- Closes the left side of a pool robot inside its track loop. It keeps the track on and fingers out of the gears, and carries a guide roller.
- Datum: drive-wheel axis; depths run outward from the side frame's face.
- The rear wheel's axis is 270 behind and 30 below. The track's inside runs at radii 69 and 39.
- Depths: track band to 49, its 2.8 mm high teeth to 34.3, wheel to 36.5, wheel screw to 37.
- Frame posts for 4.2 mm screws end at depth 20: 90 behind, 26 above; 90 behind, 44 below; 214 behind, 30 below.
- A rubber flap hangs on 3 mm long studs 144, 160 and 176 behind, 10 above. It must stay on, and the drain under it must flow.
- Guide roller: 21 diameter, 8 high, on a vertical 4 mm pin, knurled at one end, 276 behind, 30 below, depth 48.8. Side push about 10 N.
- Sun, chlorinated water. 20,000 a year.

This piece faces the sun and has posts, slots and a fork, so it is moulded in ASA, which keeps its colour and toughness outdoors.

It is a shallow tray with walls of about 2.5 mm. Its rim follows the track 1 mm inside the band and starts at depth 37. That is 2.7 mm outside the track's teeth, so a track that wanders outward meets the rim. The lower edge stands back another 0.8 mm to keep the gate's mark off the track, which leaves its wall 1.7 mm thick at the rim.

Three hollow posts reach in to the frame's posts and sink the screw heads. A rib ends 0.2 mm from the flap's studs, so the flap can't slip off. Slots 5 mm wide let water out over the drain and wheel.

Two ears hold the guide roller with about 0.3 mm of play above and below. A slide in the mould forms their 3.95 mm hole. The pin goes in from above, smooth end first, and its knurl holds it in the upper ear.

The part in build123d (millimetres):

```python
"""Left cover, placed as in the robot: the origin lies on the floor under the robot's middle, +x is right, +y ahead and +z up.
The drive-wheel axis is at y 74, z 76, and the left frame's face, from which depths run, at x -155.5."""

import math
from build123d import *

SUB = Mode.SUBTRACT
UP, DOWN, AHEAD, ASTERN = (0, 0, 1), (0, 0, -1), (0, 1, 0), (0, -1, 0)
SIDES = (1, -1)  # right, left
WALL = 3
DRAFT = 0.6
SHUT_OFF = 4  # degrees, where the mould's halves shut on each other
LEAN, STEEP, SHUT = (math.tan(math.radians(a)) for a in (DRAFT, 2 * DRAFT, SHUT_OFF))
THIN_BLEND = 1.2
RIB_BLEND = 0.8
GATE_SINK = 0.8  # a face that has a gate stands so far back from its neighbour, which keeps the vestige clear
WHEEL_AXIS, REAR_AXIS, BRUSH_AXIS = (74, 76), (-196, 46), (196, 46)
PUMP_X, PUMP_Y = 88, 74
GUIDE_X, GUIDE_Y, GUIDE_D, GUIDE_H = 204.3, -202, 21, 8
TRACK_BAND = 3
WHEEL_TEETH = 47
REAR_TEETH = 27
TRACK_MODULE = 3
WHEEL_R, REAR_R = ((teeth * TRACK_MODULE - TRACK_BAND) / 2 for teeth in (WHEEL_TEETH, REAR_TEETH))
MODULE = 2
RING_TEETH, PINION_TEETH, BRUSH_TEETH = 60, 18, 22
ARM_GEAR_X = 131
RING_SPAN = MODULE * (RING_TEETH - PINION_TEETH) / 2
IDLER_SPAN = MODULE * (PINION_TEETH + BRUSH_TEETH) / 2
ARM_SPAN = IDLER_SPAN + MODULE * BRUSH_TEETH
REACH = math.dist(WHEEL_AXIS, BRUSH_AXIS)
TAKE_OFF_ANGLE = -math.degrees(math.asin((WHEEL_AXIS[1] - BRUSH_AXIS[1]) / REACH) + math.acos((RING_SPAN**2 + REACH**2 - ARM_SPAN**2) / (2 * RING_SPAN * REACH)))
MOTOR_AXIS = (WHEEL_AXIS[0] - RING_SPAN, WHEEL_AXIS[1])
TAKE_OFF_AXIS = (WHEEL_AXIS[0] + RING_SPAN * math.cos(math.radians(TAKE_OFF_ANGLE)), WHEEL_AXIS[1] + RING_SPAN * math.sin(math.radians(TAKE_OFF_ANGLE)))
ARM_ANGLE = math.degrees(math.atan2(BRUSH_AXIS[1] - TAKE_OFF_AXIS[1], BRUSH_AXIS[0] - TAKE_OFF_AXIS[0]))
ARM_JOINT = 142.5
ARM_END = 145
TUB_X = 152
TUB_Y = 143
TUB_BACK = -172
TUB_Z = 18
TUB_TOP = 155
LEDGE_Z = 100
WELL_X = 142.5
WELL_YS = (71, -23)
THROAT_BACK = -46
FRAME_T = 3.5
STUB_END = 186
FRAME_X = TUB_X + FRAME_T
DRAIN_Y = -86
DRAIN_Z = 62
DRAIN_H = 34
COVER_X, POST_X = 199, 175.5
COVER_RIM, COVER_INSET = 192.5, 1  # its rim stands beside the track's teeth
CORE_X = 117
CORE_BACK = -3
CORE_FRONT = 128.5
CORE_Z = 30
CORE_TOP = 116
COVER_T = 4
FOOT_X = 138
CUP_DEPTH = 13
CUP_FLANGE = 4
CUP_BOLT_R = 33
DRIVE_FACE = 114
PUMP_FACE = 115
BOARD_T = 1.6
BOARD_Y = 26
BOARD_Z = 110
BOARD_HOLES = [(x, y) for x in (-90, -30, 30, 90) for y in (-18.5, 18.5)]
DUCT_FOOT_R = 45
DUCT_FOOT_Z = 130
DECK_TOP = TUB_TOP + WALL
HUMP_Z = 267.2
BEZEL_Z = HUMP_Z
GRIP_Z = 221
BASKET_RIM = DECK_TOP + 5
NECK_Z = 66
BROW_Z = 194
LINK_Y, LINK_Z = 188, 140
GRAB_X = 81.5
GRAB_Y = -91.5
BAY_SCREW = (26, -192)
GRIP_X = 64.5
TIE_Y = 149.6
NECK_STUDS = [(x, THROAT_BACK - 6) for x in (-80, -40, 0, 40, 80)]


def both(*points):
    """The points and their mirror images on the left."""
    return [(s * p[0], *p[1:]) for s in SIDES for p in points]


def on_arm(along, across):
    """(y, z) of a point on a front arm, from its input gear."""
    a = math.radians(ARM_ANGLE)
    return TAKE_OFF_AXIS[0] + along * math.cos(a) - across * math.sin(a), TAKE_OFF_AXIS[1] + along * math.sin(a) + across * math.cos(a)


def around(centre, r, angles):
    return [(centre[0] + r * math.cos(math.radians(a)), centre[1] + r * math.sin(math.radians(a))) for a in angles]


def tub_inside(z):
    """Half the inner width of the tub at that height."""
    return TUB_X - 3.7 + (z - TUB_Z) * LEAN


def tub_front(z):
    """Half its inner length."""
    return TUB_Y - 3.7 + (z - TUB_Z) * LEAN


def upright(way, points):
    return [(p, way) for p in points]


def sideways(sign, points):
    return [(p, (sign * math.copysign(1, p[0]), 0, 0)) for p in both(*points)]


DIAGONALS, DUCT_FEET = (45, 135, 225, 315), (90, 180, 270)
ARM_BOLTS = [(s, t) for s in (17, 62) for t in (19.6, -19.6)]
SIDE_SCREW_Y = 29.5
FLANGE_BOLTS = [(x, y) for x in (-112, -78, -38, 0, 38, 78, 112) for y in (CORE_BACK - 6.5, CORE_FRONT + 6.5)] + both(*[(CORE_X + 6.5, y) for y in (SIDE_SCREW_Y, 68, 108)])
SCREWS = {
    "Well screw": (4.2, 16, 6, upright(UP, both(*[(WELL_X, y, TUB_TOP - WALL) for y in WELL_YS]))),
    "Tie screw": (4.2, 16, 3.7, upright(UP, both((GRIP_X, TIE_Y, LEDGE_Z)))),
    "Strip screw": (2.9, 13, 5, upright(UP, [(x, -57.5, TUB_Z - 5) for x in (-84.5, 0, 84.5)])),
    "Rest screw": (3.5, 13, 3, upright(UP, both((52, -73, TUB_Z + 3)))),
    "Skid screw": (3.5, 9.5, 2.5, upright(DOWN, both((30, -93, 26.5), (95, -93, 26.5), (116, -124, 29)))),
    "Support screw": (2.9, 9.5, 3.3, [((0, s * tub_front(z - 2), z), (0, s, 0)) for s in SIDES for z in (36, 66)]),
    "Fascia screw": (4.2, 32, 22, upright(AHEAD, both(*[(128, tub_front(137), z) for z in (133, 146)]))),
    "Bumper screw": (4.2, 32, 22, upright(ASTERN, both((45, TUB_BACK + 2.6, 128), (92, TUB_BACK + 2.6, 128)))),
    "Frame screw": (4.2, 16, 2.7, sideways(1, [(tub_inside(z - 2), y, z) for y, z in ((100, 110), (48, 48), (-46, 100), (-46, 46), (-125, 76))])),
    "Arm screw": (3.5, 22, TUB_X - ARM_JOINT, sideways(-1, [(TUB_X, *on_arm(*p)) for p in ARM_BOLTS[:2]])),
    "Arm cover screw": (2.9, 13, 2.2, sideways(-1, [(ARM_END - WALL, *on_arm(*p)) for p in ARM_BOLTS[2:]])),
    "Gear screw": (3.5, 13, 3, sideways(1, [(ARM_GEAR_X, *TAKE_OFF_AXIS)])),
    "Disc screw": (4.2, 16, 3, sideways(-1, [(STUB_END + WALL, *WHEEL_AXIS)])),
    "Side screw": (4.2, 16, 2.5, sideways(-1, [(POST_X + 2.5, y, z) for y, z in ((-16, 102), (-16, 32), (-140, 46))])),
    "Core screw": (3.5, 13, 4, upright(DOWN, both((20, 151, CORE_TOP), (FOOT_X, 0, CORE_Z + 4)))),
    "Flange screw": (3.5, 13, COVER_T, upright(DOWN, [(x, y, CORE_TOP + COVER_T) for x, y in FLANGE_BOLTS])),
    "Drive screw": (3.5, 13, CUP_FLANGE, sideways(-1, [(DRIVE_FACE + CUP_DEPTH + CUP_FLANGE, *p) for p in around(MOTOR_AXIS, CUP_BOLT_R, DIAGONALS)])),
    "Pump screw": (3.5, 13, CUP_FLANGE, upright(DOWN, both(*[(*p, PUMP_FACE + CUP_DEPTH + CUP_FLANGE) for p in around((PUMP_X, PUMP_Y), CUP_BOLT_R, DIAGONALS)]))),
    "Duct screw": (3.5, 13, 3, upright(DOWN, both(*[(*p, DUCT_FOOT_Z + WALL) for p in around((PUMP_X, PUMP_Y), DUCT_FOOT_R, DUCT_FEET)]))),
    "Case screw": (3.5, 13, 3, upright(DOWN, both((67, 60, CORE_Z + 18), (67, 112, CORE_Z + 18)))),
    "Board screw": (2.9, 9.5, BOARD_T, upright(UP, [(x, BOARD_Y + y, BOARD_Z - BOARD_T) for x, y in BOARD_HOLES])),
    "Shell screw": (3.5, 13, 3, upright(UP, both((175, 31, TUB_TOP), (161, -100, TUB_TOP), (98, 169, 209)))),
    "Insert screw": (3.5, 13, 3, upright(UP, both((168, -28, TUB_TOP - WALL)))),
    "Bay screw": (3.5, 13, 3, upright(UP, both((*BAY_SCREW, TUB_TOP)))),
    "Handle screw": (4.2, 19, 5.6, upright(UP, both((GRIP_X, 164, GRIP_Z - 5.6)))),
    "Tower screw": (3.5, 19, 9, upright(UP, both((46, 20, 237)))),
    "Tray screw": (2.9, 13, 7, upright(UP, both((107, 140, 217)))),
    "Bezel screw": (2.9, 9.5, 2.6, upright(UP, both((28.5, 9, BEZEL_Z - 2.6), (26.5, 33, BEZEL_Z - 2.6)))),
    "Spine screw": (2.9, 13, 4.5, upright(UP, both((27, -29.5, 245.5)))),
    "Pad screw": (2.9, 16, 7, upright(UP, both((10, -153, 203.5)))),
    "Flap screw": (2.9, 9.5, 0.8, upright(DOWN, [(*q, NECK_Z + 2) for q in NECK_STUDS])),
    "Grab screw": (3.5, 13, 2.2, upright(UP, both((GRAB_X - 9, GRAB_Y, BASKET_RIM)))),
    "Sensor screw": (2.9, 13, 3, upright(AHEAD, both((27, 196, BROW_Z), (44, 196, BROW_Z)))),
    "Link screw": (2.9, 9.5, 2.5, upright(AHEAD, both((21, LINK_Y + 7, LINK_Z)))),
}


def rod(a, b, d):
    way = Vector(b) - Vector(a)
    return Solid.make_cylinder(d / 2, way.length, Plane(a, z_dir=way))


def post(root, tip, d, lean=LEAN):
    """A drafted post, d across at its tip."""
    way = Vector(tip) - Vector(root)
    return Solid.make_cone(d / 2 + way.length * lean, d / 2, way.length, Plane(root, z_dir=way))


def rib(a, b, root, tip, t):
    """A drafted rib along z between two points of the plan, t thick at its tip."""
    way, more = Vector(b) - Vector(a), 2 * abs(tip - root) * LEAN
    mid = (Vector(a) + Vector(b)) / 2
    return Solid.make_loft([Wire.make_rect(way.length + g, t + g, Plane((mid.X, mid.Y, z), way, UP)) for z, g in ((root, more), (tip, 0))], True)


def level(builder, axis, at):
    """The edges that lie in the plane which crosses that axis there."""
    return builder.edges().filter_by(lambda e: all(abs((e @ t).dot(axis.direction) - at) < 0.01 for t in (0, 0.5, 1)))


def seats(name, side=0):
    """(head, way) of the screws of that name, on one side or on both."""
    return [(Vector(at), Vector(way)) for at, way in SCREWS[name][3] if at[0] * side >= 0]


def clearances(name, side=0):
    d, _, grip, _ = SCREWS[name]
    return [rod(at - way, at + way * (grip + 0.9), d + 0.5) for at, way in seats(name, side)]


def across(x):
    """The plane of the axes' (y, z) at that x."""
    return Plane.YZ.offset(x)


def side_outline(inset):
    """Round both wheels, so far inside the track."""
    lean = math.degrees(math.atan2(WHEEL_AXIS[1] - REAR_AXIS[1], WHEEL_AXIS[0] - REAR_AXIS[0]))
    front, rear = (around(axis, r - inset, (-90, 0, 90 + 2 * lean, 180)) for axis, r in ((WHEEL_AXIS, WHEEL_R), (REAR_AXIS, REAR_R)))
    with BuildSketch() as s:
        with BuildLine():
            ThreePointArc(*front[:3])
            Line(front[2], rear[2])
            ThreePointArc(rear[2], rear[3], rear[0])
            Line(rear[0], front[0])
        make_face()
    return s.sketch


FLAP_STUDS = [(DRAIN_Y + k * 16, DRAIN_Z + DRAIN_H / 2 + 7) for k in (-1, 0, 1)]


def make_side_cover():
    """Right cover inside the track: it keeps the track on and fingers out of the gears, and has the fork for the guide roller. It is mirrored below into the left one."""
    z = REAR_AXIS[1]
    with BuildPart() as p:
        extrude(across(COVER_RIM) * side_outline(COVER_INSET), 1.3)
        extrude(across(COVER_RIM + 1.3) * side_outline(COVER_INSET), COVER_X + 1.2 - COVER_RIM, taper=8)
        extrude(across(COVER_RIM) * side_outline(COVER_INSET + 2.5), COVER_X - COVER_RIM, taper=8, mode=SUB)
        fillet(level(p, Axis.X, COVER_X), THIN_BLEND)
        with BuildSketch(across(COVER_RIM)), Locations((0, z - REAR_R + COVER_INSET)):  # the lower edge, which has the gate, stands back from the track
            Rectangle(500, 2 * GATE_SINK)
        extrude(amount=COVER_X + 2.5 - COVER_RIM, taper=-DRAFT, mode=SUB)
        add(across(0) * rib(*[(y + 3 * s, at) for s, (y, at) in zip((-1, 1), FLAP_STUDS[::2])], COVER_X + 1, FRAME_X + 3.2, 1.5))  # keeps the drain flap on its studs
        fillet(p.edges(Select.NEW), RIB_BLEND)
        add([post((COVER_X + 1, at.Y, at.Z), (POST_X, at.Y, at.Z), 13.2) for at, _ in seats("Side screw", 1)])
        fillet(p.edges(Select.NEW), THIN_BLEND)
        add([post((COVER_X + 4, at.Y, at.Z), at, 8.8) for at, _ in seats("Side screw", 1)] + clearances("Side screw", 1), mode=SUB)
        with BuildSketch(across(COVER_X + 2)), Locations(WHEEL_AXIS):  # ring round the wheel's grille
            Circle(54)
        extrude(amount=2, taper=35)
        with BuildSketch(across(COVER_X - 1)):
            with Locations([(DRAIN_Y + 6 + k * 13, DRAIN_Z - 4 + k * 1.4) for k in range(-2, 3)]):
                SlotOverall(46, 5, rotation=70)
            with Locations((GUIDE_Y, z)):
                Rectangle(GUIDE_D + 2, GUIDE_H + 0.6)
            with Locations(WHEEL_AXIS), PolarLocations(34, 18):
                SlotOverall(22, 5)
        extrude(amount=6, mode=SUB)
        add(post((COVER_X + 5, *WHEEL_AXIS), (COVER_X + 2.5, *WHEEL_AXIS), 98), mode=SUB)
        for s in SIDES:
            with BuildSketch(across(GUIDE_X - 4)), Locations((GUIDE_Y, z + s * (GUIDE_H / 2 + 1.85))):
                Rectangle(16, 3.2)
            ear = extrude(amount=9, taper=1, mode=Mode.PRIVATE)
            with BuildSketch(Plane.XY.offset(z)), Locations((GUIDE_X, GUIDE_Y)):
                Circle(4.2)
                Polygon((-4, -7), (0, -4.2), (0, 4.2), (-4, 7), align=None)
            add(ear & extrude(amount=s * 10, mode=Mode.PRIVATE))
        add(rod((GUIDE_X, GUIDE_Y, z - 12), (GUIDE_X, GUIDE_Y, z + 12), 3.95), mode=SUB)
    return p.part


side_cover = make_side_cover()
shape = side_cover
about = Plane.YZ

with BuildPart() as p:
    add(shape.mirror(about))

result = p.part
```
